The rear half of our robot's head also has to carry its emergency stop. Datum: the head's centre, on the joint with the face; mm.

The face ends there in an ellipse 304 wide and 160 high, with a locating lip that reaches 4 into this half, 2.8 inside the outline. It offers four posts for 2.9 mm tapping screws at ±100 across and ±32 up.

The neck comes in from below: a tube clamp 32 across, 35 behind the joint, its top at -56. Three cables, up to 3.5 thick, leave the head over it at -47, up to 19 to one side. The clamp's ears reach 60 behind the joint. Ahead of it stands the shoulder mount, 68 wide, its top at -74, which reaches 11 behind the joint. Five servo leads come up beside the clamp, up to 32 from the middle.

The stop button needs a 16 mm hole in a 2 mm panel. Its head is 30 across and 27 high; nut and contacts reach 34 below the panel's top. It must face up, be reached from behind, and not be seen from the front. Expect a slap of 100 N. Its lead goes into the head with a plug on. Two a year, yellow.

This is a light shell with one hard-working spot. I sinter it in PA12 with 2.5 walls, 55 deep, its rear edge rounded 36, and paint it.

The button stands on a hood behind the head, 60 to one side. Its panel is at +29, so the button tops out at +56, and the head's outline there is about 70 high: it can't be seen from straight in front. The hood is 38 wide and 54 high, and open below, so that nut and contacts go in from underneath.

A slap of 100 N acts about 45 behind the hood's root, which is 4.5 N m. The two side walls, 54 high, take that at about 2 MPa. Two ribs inside the head carry it on into the shell. A 13 mm hole passes the lead with its plug.

Four deep posts let the screws in from behind, with 3 mm under their heads. The neck opening is 71 wide up to -53, and at the nape 48 wide up to -38 for the cables.

CAD program (CadQuery, mm):

```python
"""Head back, drawn about the head's centre on the joint: x across, y up, z to the front.

So UP here points to the face, DOWN away from it, and FRONT down.
HEAD_Y, HEAD_Z, STOP_Y, STOP_Z and STOP_LEAD_Z are places on the whole robot: y to the back, z up from the floor.
"""

import cadquery as cq

WALL = 2.5  # printed shells
CLEAR = {2: 2.4, 2.2: 2.5, 2.5: 2.9, 2.9: 3.3, 3: 3.4, 4: 4.5}  # clearance holes
HEAD_W, HEAD_H, HEAD_Z = 304, 160, 826
HEAD_Y = -100
BACK_DEEP, BACK_EDGE = 55, 36
HEAD_SCREWS, HEAD_SEAT = (200, 64), 3
NECK_W, NECK_TOP, NECK_FRONT = 71, -53, 33
NAPE_W, NAPE_TOP = 48, -38  # way for the cables
STOP_X, STOP_Y, STOP_Z, STOP_PANEL, HOOD_W, HOOD_H = -60, -2, 855, 2, 38, 54  # the stop button faces up on a hood behind the head
STOP_LEAD_Z = 809
UP = (0, 0, 1)
DOWN = (0, 0, -1)
FRONT = (0, -1, 0)
SIDES = (1, -1)


def corners(size):
    return [(i * size[0] / 2, j * size[1] / 2) for j in SIDES for i in SIDES]


def both(half):
    return -half, half


def around(middle, size):
    return middle - size / 2, middle + size / 2


def block(x, y, z):
    """A box between three pairs of coordinates."""
    return (
        cq.Workplane("XY")
        .box(*(abs(b - a) for a, b in (x, y, z)))
        .translate((sum(x) / 2, sum(y) / 2, sum(z) / 2))
    )


def rods(d, length, origin, way=DOWN, points=((0, 0),)):
    """Cylinders that start on the plane through the origin and run that way."""
    return (
        cq.Workplane(cq.Plane(origin, normal=way))
        .pushPoints(list(points))
        .circle(d / 2)
        .extrude(length)
    )


def head_body(inset=0):
    """The back half of the head from its parting on z = 0, or the room in it."""
    return (
        cq.Workplane("XY")
        .ellipse(HEAD_H / 2 - inset, HEAD_W / 2 - inset, rotation_angle=90)
        .extrude(inset - BACK_DEEP)
        .faces("<Z")
        .edges()
        .fillet(BACK_EDGE - inset)
    )


def hood(inset):
    """What carries the stop button, or the room in it. It is open below."""
    top, button = STOP_Z - HEAD_Z, HEAD_Y - STOP_Y
    root = -BACK_DEEP if inset else WALL - BACK_DEEP
    r = HOOD_W / 2 - inset
    return (
        cq.Workplane("XZ", origin=(STOP_X, top - HOOD_H, button))
        .moveTo(-r, 0)
        .threePointArc((0, -r), (r, 0))
        .lineTo(r, root - button)
        .lineTo(-r, root - button)
        .close()
        .extrude((STOP_PANEL if inset else 0) - HOOD_H)
    )


screws = corners(HEAD_SCREWS)

room = head_body(WALL).cut(rods(10.5, BACK_DEEP, (0, 0, 0), points=screws))
for x in around(STOP_X, HOOD_W - WALL):  # ribs inside the head, in line with the hood's side walls
    room = room.cut(block(around(x, WALL), both(HEAD_H), (-BACK_DEEP, 14 - BACK_DEEP)))

back = (
    head_body()
    .union(hood(0))
    .cut(room)
    .cut(hood(WALL))
    .cut(rods(16.2, STOP_PANEL, (STOP_X, STOP_Z - HEAD_Z, HEAD_Y - STOP_Y), FRONT))  # 16 mm panel hole
    .cut(rods(13, WALL, (STOP_X, STOP_LEAD_Z - HEAD_Z, -BACK_DEEP), UP))  # way for the button's lead and its plug
    .cut(rods(CLEAR[2.9], HEAD_SEAT, (0, 0, 0), points=screws))
    .cut(rods(7, BACK_DEEP, (0, 0, -HEAD_SEAT), points=screws))
    .cut(block(both(NECK_W / 2), (-HEAD_H, NECK_TOP), (-BACK_DEEP, NECK_FRONT)))
    .cut(block(both(NAPE_W / 2), (-HEAD_H, NAPE_TOP), (-BACK_DEEP, 0)))
)

result = back
```
